The carriage of an air bearing stage wraps round a bridge. This plate closes its rear, guides it on the bridge's flank with a 10 µm air film, and takes in its air and vacuum.

Datum: carriage middle (x 0), puck top (z 0), and the lapped shoulders of puck and table (y 0, rearward positive). The table sits at z 83. Both shoulders are 2 mm high and span x ±120, but a recess for leads, 10 mm high, breaks the table's from x 56 to 111.5; the plate is set against them. Puck and table reach x ±125 and y 36.

The puck's top has air ports at x ±64 and ±106, y 14, and a vacuum port at x 27.5, y 21, each with an O-ring of 4.5 mm bore. Air at 5.5 bar and vacuum arrive from behind through G1/8 elbows with 13 mm hexagons. A lead guard is held on top, in that recess, by M4 screws at x 72 and 97, y 11.

The puck lies on granite, so nothing can be fitted from below. In a crash the plate takes 39 × 1.6² / (2 × 0.013) = 3.8 kN outward on average. 40 a year.

The shoulders set the film, so the plate's inner face has to be one flat plane from puck to table. It is milled from 6061-T6, hard anodised and lapped there.

Two pads, each 80 mm long and the full 83 mm high, sit at the ends, where they resist yaw best. The middle is 0.5 mm lower. Four upright passages stand right over the puck's air ports, and each feeds two 0.1 mm orifice inserts. One of them also takes the air inlet and so supplies the puck. The inlets are 18 mm apart in height, which clears the elbows' hexagons.

Three M5 screws go down into the puck through windows in the rear. The core holes of the table's M6 threads run on into these windows, so a long key reaches the screws from above.

Four 8 mm dowels take the 3.8 kN at 19 MPa in shear; the table's two alone would take it at 38 MPa. Their sockets are 8.3 mm and filled with epoxy, so the dowels don't fight the shoulders.

The model, in build123d:

```python
"""Rear plate."""

from build123d import *

UP = (0, 0, 1)
DOWN = (0, 0, -1)
LEFT = (-1, 0, 0)
FRONT = (0, -1, 0)
BACK = (0, 1, 0)
BOTH = (-1, 1)
PITCH = {3: 0.5, 4: 0.7, 5: 0.8, 6: 1, 8: 1.25, 10: 1.5, 12: 1.75}
CLEARANCE = {3: 3.4, 4: 4.5, 5: 5.5, 6: 6.6, 10: 11}
RELIEF = 0.5  # depth of the middle below the pads
GALLERY_D = 4.2
PLUG_THREAD = 6.5
RESTRICTOR_L = 3
RESTRICTOR_SEAT_D = 3.05
RESTRICTOR_SUNK = 0.1
FEED_D = 2.5
G18 = (9.73, 0.907, 8.8, 7.5)
BRIDGE_W = 196
TABLE_W = 250
TABLE_D = 268
TABLE_H = 128
TABLE_T = 23
PUCK_T = 22
CARRIAGE_CORNER = 1
SIDE_T = (TABLE_D - BRIDGE_W) / 2
TABLE_LOW_H = TABLE_H - TABLE_T
SIDE_HIGH = TABLE_LOW_H - PUCK_T
SIDE_SCREWS = (-117, 0, 117)
SIDE_SCREW_Y = 127
WINDOW_W, WINDOW_DEPTH, WINDOW_SILL, WINDOW_HIGH, WINDOW_R = 16, 15, 10, 34, 2.5
PLATE_DOWEL_L = 20
PLATE_DOWEL_X = 60
PLATE_DOWEL_Y = 126
PLATE_SOCKET_D = 8.3  # the dowels' holes are reamed in puck and table; in this plate they are bedded in epoxy, so that they don't fight the shoulders
PUCK_VACUUM_X = 27.5
PUCK_CROSS_Y = 112
SIDE_PAD_L, SIDE_JET_X, SIDE_JET_H, VACUUM_RISER_Y = 80, 21, (42, 84), 119  # four jets to a pad, which then carries the yaw when the carriage runs into an end stop
RISER_XS = [i * (TABLE_W - SIDE_PAD_L) / 2 + k * SIDE_JET_X for i in BOTH for k in BOTH]
CARRIAGE_AIR_X, CARRIAGE_AIR_H, CARRIAGE_VACUUM_X, CARRIAGE_VACUUM_H = RISER_XS[-1], 94, 104, 76
LEAD_CLIPS_X, LEAD_CLIP_Y = (72, 97), 109  # the screws of the lead guard
SIDE_RISER_Y, SIDE_VACUUM_Y = PUCK_CROSS_Y - BRIDGE_W / 2, VACUUM_RISER_Y - BRIDGE_W / 2
SIDE_JETS = [((x, 0, h - PUCK_T), SIDE_RISER_Y) for x in RISER_XS for h in SIDE_JET_H]
SIDE_RISERS = [((x, SIDE_RISER_Y, 0), CARRIAGE_AIR_H - PUCK_T + 3) for x in RISER_XS]
VACUUM_RISER = ((PUCK_VACUUM_X, SIDE_VACUUM_Y, 0), CARRIAGE_VACUUM_H - PUCK_T + 3)
REAR_GALLERIES = [((TABLE_W / 2, SIDE_VACUUM_Y, CARRIAGE_VACUUM_H - PUCK_T), LEFT, TABLE_W / 2 - PUCK_VACUUM_X + 3)]


def facing(point, way):
    """A place whose z axis points along way."""
    return Location(Plane(point, z_dir=way))


def block(xs, ys, zs, mode=Mode.ADD):
    with Locations((sum(xs) / 2, sum(ys) / 2, sum(zs) / 2)):
        Box(abs(xs[1] - xs[0]), abs(ys[1] - ys[0]), abs(zs[1] - zs[0]), mode=mode)


def step_drill(*steps):
    """The room of a stepped hole along +z, from (diameter, depth) of each step, the widest first."""
    corners, z = [(0, 0, 0)], 0
    for d, depth in steps:
        corners += [(d / 2, 0, z), (d / 2, 0, depth)]
        z = depth
    return Solid.revolve(Face(Wire.make_polygon([*corners, (0, 0, z)])), 360, Axis.Z)


def stepped(mouths, way, *steps):
    with Locations(*[facing(mouth, way) for mouth in mouths]):
        add(step_drill(*steps), mode=Mode.SUBTRACT)


def drilled(mouths, way, d, depth):
    stepped(mouths, way, (d, depth))


def tapped(mouths, way, size, depth):
    """The core hole goes three pitches past the thread."""
    stepped(mouths, way, (size, depth), (size - PITCH[size], depth + 3 * PITCH[size]))


def pipe_port(mouth, way, thread, reach):
    major, pitch, core, depth = thread
    stepped([mouth], way, (major, depth), (core, depth + 3), (GALLERY_D, reach))


def galleries(rows):
    add([facing(mouth, way) * step_drill((5, PLUG_THREAD), (GALLERY_D, length)) for mouth, way, length in rows], mode=Mode.SUBTRACT)


def restrictor_seats(jets, way):
    add([facing(mouth, way) * step_drill((RESTRICTOR_SEAT_D, RESTRICTOR_L + RESTRICTOR_SUNK), (FEED_D, depth)) for mouth, depth in jets], mode=Mode.SUBTRACT)


fed = True

with BuildPart() as plate:
    Box(TABLE_W, SIDE_T, SIDE_HIGH, align=(Align.CENTER, Align.MIN, Align.MIN))
    chamfer(plate.edges().filter_by(Axis.Z).group_by(Axis.Y)[-1], CARRIAGE_CORNER)
    block((SIDE_PAD_L - TABLE_W / 2, TABLE_W / 2 - SIDE_PAD_L), (0, RELIEF), (0, SIDE_HIGH), Mode.SUBTRACT)
    with BuildSketch(Plane.XZ.offset(-SIDE_T)):  # screw windows, the outer two open at the corners
        with Locations((0, WINDOW_SILL + WINDOW_HIGH / 2)):
            RectangleRounded(WINDOW_W, WINDOW_HIGH, WINDOW_R)
            with GridLocations(TABLE_W, 0, 2, 1):
                RectangleRounded(2 * WINDOW_W, WINDOW_HIGH, WINDOW_R)
    extrude(amount=WINDOW_DEPTH, mode=Mode.SUBTRACT)
    drilled([(x, SIDE_SCREW_Y - BRIDGE_W / 2, 0) for x in SIDE_SCREWS], UP, CLEARANCE[5], WINDOW_SILL)
    # The core holes of the table's threads run on into the windows, and let a long key down to the screws there
    stepped([(x, SIDE_SCREW_Y - BRIDGE_W / 2, SIDE_HIGH) for x in SIDE_SCREWS], DOWN, (6, 15), (6 - PITCH[6], SIDE_HIGH - WINDOW_SILL - WINDOW_HIGH))
    for z, way, depth in ((0, UP, PLATE_DOWEL_L / 2 + 1), (SIDE_HIGH, DOWN, PLATE_DOWEL_L / 2)):
        drilled([(i * PLATE_DOWEL_X, PLATE_DOWEL_Y - BRIDGE_W / 2, z) for i in BOTH], way, PLATE_SOCKET_D, depth)
    for mouth, length in [*SIDE_RISERS, VACUUM_RISER] if fed else SIDE_RISERS:
        drilled([mouth], UP, GALLERY_D, length)
    restrictor_seats(SIDE_JETS, BACK)
    if fed:
        galleries(REAR_GALLERIES)
        pipe_port((CARRIAGE_AIR_X, SIDE_T, CARRIAGE_AIR_H - PUCK_T), FRONT, G18, SIDE_T - SIDE_RISER_Y + 3)
        pipe_port((CARRIAGE_VACUUM_X, SIDE_T, CARRIAGE_VACUUM_H - PUCK_T), FRONT, G18, SIDE_T - SIDE_VACUUM_Y)
        tapped([(x, LEAD_CLIP_Y - BRIDGE_W / 2, SIDE_HIGH) for x in LEAD_CLIPS_X], DOWN, 4, 10)

result = plate.part
```
